- Core of a small steering servo: motor and angle sensor below, gears above. 100,000 a year, up to 50 °C.
- Datum: middle of the servo's base, X toward the motor, Z up.
- Shells meet it at Z 9.6 (32.4 × 16.6 mm) and Z 20. Four 1.6 mm screws pass at (±14.4, ±6.5).
- Motor: X 7.8, 12 mm can, 10 mm over flats, front at Z 17.7, with a centring boss 4 mm across and 0.7 mm high; 3.2 mm pinion up to Z 20.3.
- Sensor: X −8, 10 mm can, 4.6 mm high, front at Z 17.7, 2 mm post rising into the output shaft; screw at (−2.4, 3.9).
- Pins: 1.47 mm at X 0.75, from Z 15; 1.17 mm at X 8.25, from Z 22. Side loads 40 and 20 N.
- Output shaft: X −8, 4.5 mm bore, Z 22.4 to 25, side load 90 N.
- Wheels: 12 mm on the first pin, from Z 19; on the second, an 8.2 mm hollow rim from Z 20.6, web at Z 21.8, a 3.9 mm bore from there up to the hub at Z 24.4.
- Lead window: 5 × 2.5 mm, centred on the lower seam, sensor end.

One piece has to hold every axis, so I make it a box with a 1 mm deck across it, injection moulded in PA6-GF30 for stiffness. The mould opens along Z.

Below the deck, two cross walls 10.1 mm apart hold the motor's flats and stop it turning. A shallow ring seats the sensor.

Above it, a 4.39 mm spigot, hollow for the sensor's post, carries the output shaft. 90 N at mid-bearing, 1.7 mm above its ribs, gives 153 N mm / 7.6 mm³ = 20 MPa. The ribs lead that load into the side walls.

The second pin stands almost over the motor pinion, so a hood with a 0.8 mm roof bridges the pinion and carries a 3.5 mm boss. The hood is cut away on the first wheel's side, right up to the boss's top, so that the tool can draw. This leaves 0.7 mm beside the pin there, the boss's thinnest place.

The pins press in by 0.01 mm, 4.0 and 2.4 mm deep.

CAD program (CadQuery, mm):

```python
"""Middle case."""

import math
import cadquery as cq


class Teeth:
    def __init__(self, module, count, pressure, shift, addendum, thinning):  # the last three in modules; thinning gives the backlash
        self.module, self.count, self.pressure = module, count, pressure
        self.shift, self.addendum, self.thinning = shift, addendum, thinning


CASE_L, CASE_W, CASE_R = 32.4, 16.6, 1.3  # at the lower seam, where it is widest
WALL = 1.2
DRAFT = 0.5
LOWER_SEAM, UPPER_SEAM, SEAM_BREAK = 9.6, 20.0, 0.15
LIP_H, LIP_PLAY, LIP_SHORT = 0.6, 0.1, 4.0  # stepped lips, which end short of the corner posts
LIP_LEAD = 0.2
SCREW_X = 14.4
SCREW_Y = 6.5
SCREW_HOLE = 1.8
SCREW_PILOT = 1.28
POST_D = 3.5
CORNERS = [(sx * SCREW_X, sy * SCREW_Y) for sx in (-1, 1) for sy in (-1, 1)]
PINION_0, WHEEL_1 = Teeth(0.3, 8, 20, 0.45, 0.9, 0.06), Teeth(0.3, 39, 20, -0.45, 1.0, 0.14)
PINION_1, WHEEL_2 = Teeth(0.3, 9, 20, 0.45, 0.9, 0.06), Teeth(0.3, 41, 20, -0.45, 1.0, 0.14)
PINION_2, WHEEL_3 = Teeth(0.3, 11, 20, 0.4, 1.0, 0.06), Teeth(0.3, 39, 20, -0.4, 1.0, 0.06)
PINION_3, WHEEL_4 = Teeth(0.5, 9, 25, 0.2, 0.95, 0.02), Teeth(0.5, 26, 25, -0.2, 1.0, 0.02)
STAGES = [(PINION_0, WHEEL_1), (PINION_1, WHEEL_2), (PINION_2, WHEEL_3), (PINION_3, WHEEL_4)]
CENTRES = [a.module * (a.count + b.count) / 2 for a, b in STAGES]
OUTPUT_X = -8.0
MIDDLE_X = OUTPUT_X + CENTRES[3]
MOTOR_X = MIDDLE_X + CENTRES[0]
END_X = MIDDLE_X + CENTRES[1]
DECK_UNDER, DECK_TOP = 17.7, 18.7
PASSING = 0.4
GEAR_1_Z = 19.0
HOOD_UNDER, HOOD_TOP, HOOD_D, HOOD_BOSS_Z, HOOD_BOSS_D = 20.6, 21.4, 6.4, 24.4, 3.5  # the boss stands under the second wheel too, and keeps it on its pinion
MIDDLE_BORE = 1.5
END_BORE = 1.2
PIN_PLAY = 0.03
PIN_TIGHT = 0.01
MIDDLE_PIN_D, MIDDLE_PIN_L, END_PIN_D, END_PIN_L, PIN_TOP = MIDDLE_BORE - PIN_PLAY, 16, END_BORE - PIN_PLAY, 9, 31.0
HUB_Z = 22.4
HUB_BORE = 4.5
FLANGE_D = 9.0
SPIGOT_PLAY = 0.11
SPIGOT_D = HUB_BORE - SPIGOT_PLAY
SPIGOT_TOP = 25.0
MOTOR_D = 12.0
MOTOR_FLATS = 10.0
MOTOR_HOLE, SEAT_PLAY, RIB_T, CRADLE_H = 4.02, 0.1, 0.9, 6.0
POT_D = 10.0
POT_H = 4.6
POT_SHAFT_D = 2.0
POT_EAR_R = 6.8
POT_EAR_ANGLE = 35
POT_EAR_T = 1.2
POT_EAR = (POT_EAR_R * math.cos(math.radians(POT_EAR_ANGLE)), POT_EAR_R * math.sin(math.radians(POT_EAR_ANGLE)))
NECK_W = 5.4
NECK_T = 2.9
NECK_SQUEEZE = 0.4
UP = (True, True, False)


def level(z, x=0, y=0):
    return cq.Workplane("XY", origin=(x, y, z))


def under(z):
    """A sketch plane that looks down."""
    return cq.Workplane(cq.Plane(origin=(0, 0, z), xDir=(1, 0, 0), normal=(0, 0, -1)))


def lean(height, angle=DRAFT):
    return height * math.tan(math.radians(angle))


def tip_radius(teeth):
    return teeth.module * (teeth.count / 2 + teeth.shift + teeth.addendum)


TOP_INSET = lean(UPPER_SEAM - LOWER_SEAM)


def cone(x, y, z, bottom, top, height):
    """An upright cone that stands on z."""
    return cq.Workplane(obj=cq.Solid.makeCone(bottom, top, height, cq.Vector(x, y, z), cq.Vector(0, 0, 1)))


def corner_posts(z, reach, depth, angle):
    """The case's four corners, to "reach" past each screw's axis at z; they narrow downward."""
    return (
        under(z)
        .sketch()
        .rarray(2 * SCREW_X + 4, 2 * SCREW_Y + 4, 2, 2)
        .rect(2 * reach + 4, 2 * reach + 4)
        .reset()
        .vertices()
        .fillet(reach)
        .finalize()
        .extrude(depth, taper=angle)
    )


def room(z, inset, depth, angle=DRAFT):
    """The room inside the walls and between the four corner posts; it narrows away from its mouth."""
    space = level(z).rect(CASE_L - 2 * inset, CASE_W - 2 * inset).extrude(depth, taper=angle)
    space = space.cut(corner_posts(z + depth, POST_D / 2 + lean(depth, angle), depth, angle))
    if angle:
        space = space.faces(">Z").edges().fillet(0.4)
    return space


def lip_block(z, inset, height, play=0.0):
    """What the lips on the four walls enclose."""
    return (
        level(z)
        .box(CASE_L - 2 * (inset - play), CASE_W - 2 * (LIP_SHORT - play), height, centered=UP)
        .union(level(z).box(CASE_L - 2 * (LIP_SHORT - play), CASE_W - 2 * (inset - play), height, centered=UP))
    )


def collar_notch(depth):
    """The window for the collar's neck, half in the bottom case and half in the middle case."""
    return (
        cq.Workplane("YZ", origin=(-CASE_L / 2 - 1, 0, LOWER_SEAM))
        .sketch()
        .rect(NECK_W - NECK_SQUEEZE, NECK_T - NECK_SQUEEZE)
        .vertices()
        .fillet(0.5)
        .finalize()
        .extrude(depth)
    )


def rim(part, z, radius):
    """The round edges of one radius at one height."""
    return part.edges("%CIRCLE").filter(
        lambda edge: abs(edge.Center().z - z) < 1e-3 and abs(edge.radius() - radius) < 0.012
    )


case = (
    level(LOWER_SEAM)
    .sketch()
    .rect(CASE_L, CASE_W)
    .vertices()
    .fillet(CASE_R)
    .finalize()
    .extrude(UPPER_SEAM - LOWER_SEAM, taper=DRAFT)
    .faces(">Z")
    .edges()
    .chamfer(SEAM_BREAK)
)

# Lips on the upper seam, a rebate for the bottom case's lips at the lower one, and the rooms under and over the deck
case = case.union(lip_block(UPPER_SEAM, TOP_INSET + WALL / 2, LIP_H)).faces(">Z").edges().chamfer(LIP_LEAD)
case = (
    case.cut(room(DECK_TOP, TOP_INSET + WALL, UPPER_SEAM + LIP_H - DECK_TOP, 0))
    .cut(room(LOWER_SEAM, WALL, DECK_UNDER - LOWER_SEAM))
    .cut(lip_block(LOWER_SEAM, WALL / 2, LIP_H + 0.1, LIP_PLAY))
    .cut(collar_notch(WALL + 1.2))
)

# Two cross walls take the motor by its flats, and two ribs by its round sides
for side in (-1, 1):
    case = case.union(
        under(DECK_UNDER)
        .center(MOTOR_X + side * (MOTOR_FLATS + SEAT_PLAY + RIB_T + 0.1) / 2, 0)
        .rect(RIB_T + 0.1, CASE_W - WALL if side < 0 else 2 * SCREW_Y - POST_D + 1)
        .extrude(CRADLE_H, taper=DRAFT)
    )
rib = CASE_W / 2 - WALL / 2 - (MOTOR_D + SEAT_PLAY) / 2
rib_y = (MOTOR_D + SEAT_PLAY + rib) / 2
case = case.union(
    under(DECK_UNDER)
    .pushPoints([(MOTOR_X, -rib_y), (MOTOR_X, rib_y)])
    .rect(RIB_T + 0.1, rib)
    .extrude(CRADLE_H, taper=DRAFT)
)

# Seat and screw boss of the potentiometer
ear_x, ear_y = OUTPUT_X + POT_EAR[0], POT_EAR[1]
ear_h = POT_H - POT_EAR_T
case = (
    case.union(level(DECK_UNDER, OUTPUT_X).circle((POT_D + SEAT_PLAY) / 2 + RIB_T).extrude(-2.0))
    .union(cone(ear_x, ear_y, DECK_UNDER - ear_h, POST_D / 2 - 0.1, POST_D / 2, ear_h))
    .cut(level(DECK_UNDER, ear_x, ear_y).circle(SCREW_PILOT / 2).extrude(POT_H, both=True))
    .cut(level(DECK_UNDER, OUTPUT_X).circle((POT_D + SEAT_PLAY) / 2).extrude(-POT_H))
)

# Spigot on which the output shaft runs; two ribs lead its side load into the walls
rib_side = [(CASE_W / 2 - WALL, DECK_TOP), (CASE_W / 2 - WALL, UPPER_SEAM), (FLANGE_D / 2, HUB_Z - PASSING)]
case = (
    case.union(
        cq.Workplane("YZ", origin=(OUTPUT_X, 0, 0))
        .polyline(rib_side + [(-y, z) for y, z in reversed(rib_side)])
        .close()
        .extrude(WALL / 2, both=True)
    )
    .union(cone(OUTPUT_X, 0, DECK_TOP, SPIGOT_D / 2 + 0.15, SPIGOT_D / 2, HUB_Z - DECK_TOP))
    .union(level(DECK_TOP, OUTPUT_X).circle(SPIGOT_D / 2).extrude(SPIGOT_TOP - DECK_TOP))
    .faces(">Z")
    .edges()
    .chamfer(0.2)
    .cut(level(DECK_UNDER, OUTPUT_X).circle(POT_SHAFT_D / 2 + 0.2).extrude(SPIGOT_TOP - DECK_UNDER))
)

# Hood over the motor pinion, open toward gear 1; its boss carries the end pin
hood = (
    level(DECK_TOP, MOTOR_X)
    .circle(HOOD_D / 2)
    .extrude(HOOD_TOP - DECK_TOP)
    .union(cone(END_X, 0, HOOD_TOP, HOOD_BOSS_D / 2 + 0.05, HOOD_BOSS_D / 2, HOOD_BOSS_Z - HOOD_TOP))
    .cut(level(DECK_TOP, MIDDLE_X).circle(tip_radius(WHEEL_1) + 0.2).extrude(HOOD_BOSS_Z - DECK_TOP))
)
case = case.union(hood).cut(level(DECK_UNDER, MOTOR_X).circle(MOTOR_HOLE / 2).extrude(HOOD_UNDER - DECK_UNDER))
case = rim(case, DECK_UNDER, MOTOR_HOLE / 2).chamfer(0.2)

# Seats of the two gear pins
seat_z = PIN_TOP - MIDDLE_PIN_L - 0.9
case = case.union(cone(MIDDLE_X, 0, seat_z, MIDDLE_PIN_D / 2 + 0.9, MIDDLE_PIN_D / 2 + 1.0, GEAR_1_Z - seat_z))
for x, pin, length, mouth in ((MIDDLE_X, MIDDLE_PIN_D, MIDDLE_PIN_L, GEAR_1_Z), (END_X, END_PIN_D, END_PIN_L, HOOD_BOSS_Z)):
    case = case.cut(level(PIN_TOP, x).circle((pin - PIN_TIGHT) / 2).extrude(-length))
    case = rim(case, mouth, (pin - PIN_TIGHT) / 2).chamfer(0.15)

# Screw holes, drafted from both ends
half = (UPPER_SEAM - LOWER_SEAM) / 2
for x, y in CORNERS:
    case = case.cut(cone(x, y, LOWER_SEAM + half, SCREW_HOLE / 2 - 0.05, SCREW_HOLE / 2, half))
    case = case.cut(cone(x, y, LOWER_SEAM, SCREW_HOLE / 2, SCREW_HOLE / 2 - 0.05, half))

result = case
```
